Earthed M4 tie rods run through four moulded switch poles, close to parts at 400 V, and each rod needs insulating from them. The poles are 35 mm wide and stand side by side between a steel plate and a plastic cover, 140 mm apart. Each housing is moulded in two halves, which meet in the middle of the pole; there 2.4 mm of wall parts the arc's chamber from a rod's passage. The passages through their housings narrow to 6.2 mm. A surge may reach 8 kV, and arcs heat the poles briefly. The rods clamp the stack with 400 N each, which must go through the housings alone. A switch has eight rods, so 4,800 pieces are needed a year.

The weak points of the insulation are the seams between the housings' halves, where a surge could creep through the thin wall to the rod. The joints between poles are a longer way in. One unbroken tube through all four poles covers both.

Glass-fibre tube is stiff enough to be pushed through 140 mm of housings, and doesn't soften when an arc warms them. It is bought as pultruded tube and only sawn to length, so it needs no tool.

The outside is 6 mm, which passes the narrowest 6.2 mm. The 0.8 mm wall leaves a 4.4 mm bore, 0.2 mm clear all round the rod. At a seam no plastic shares the surge, so the tube may have to take all 8 kV: 10 kV/mm on average, and nearly 12 at its bore. Pultruded tube isn't sure to bear that, so this has to be proved by test.

At 139.5 mm the tube is 0.5 mm shorter than the stack, so it never carries the clamping force.

The part in build123d (millimetres):

```python
"""Rod sleeve."""

from build123d import *

POLE_W = 35
ROD_SLEEVE, SLEEVE_D, SLEEVE_WALL = 4 * POLE_W - 0.5, 6, 0.8  # one insulating tube through all four poles


def circles(diameter, at=((0, 0),), flats=None):
    with BuildSketch(mode=Mode.PRIVATE) as sketch, Locations(*at):
        Circle(diameter / 2)
        if flats:
            Rectangle(flats, 2 * diameter, mode=Mode.INTERSECT)
    return sketch.sketch


def pad(sketch, start, end, on=Plane.XY, taper=0, mode=Mode.ADD):
    """Extrudes a sketch on a plane, from one height over it to another; taper narrows it on the way."""
    way = on.z_dir if end > start else -on.z_dir
    faces = [on.offset(start) * face for face in sketch.faces()]
    extrude([f if f.normal_at().dot(way) > 0 else -f for f in faces], abs(end - start), taper=taper, mode=mode)


def make_ring(bore, outside, length):
    with BuildPart() as ring:
        pad(circles(outside), 0, length)
        Hole(bore / 2)
    return ring.part


length = ROD_SLEEVE

result = make_ring(SLEEVE_D - 2 * SLEEVE_WALL, SLEEVE_D, length)
```
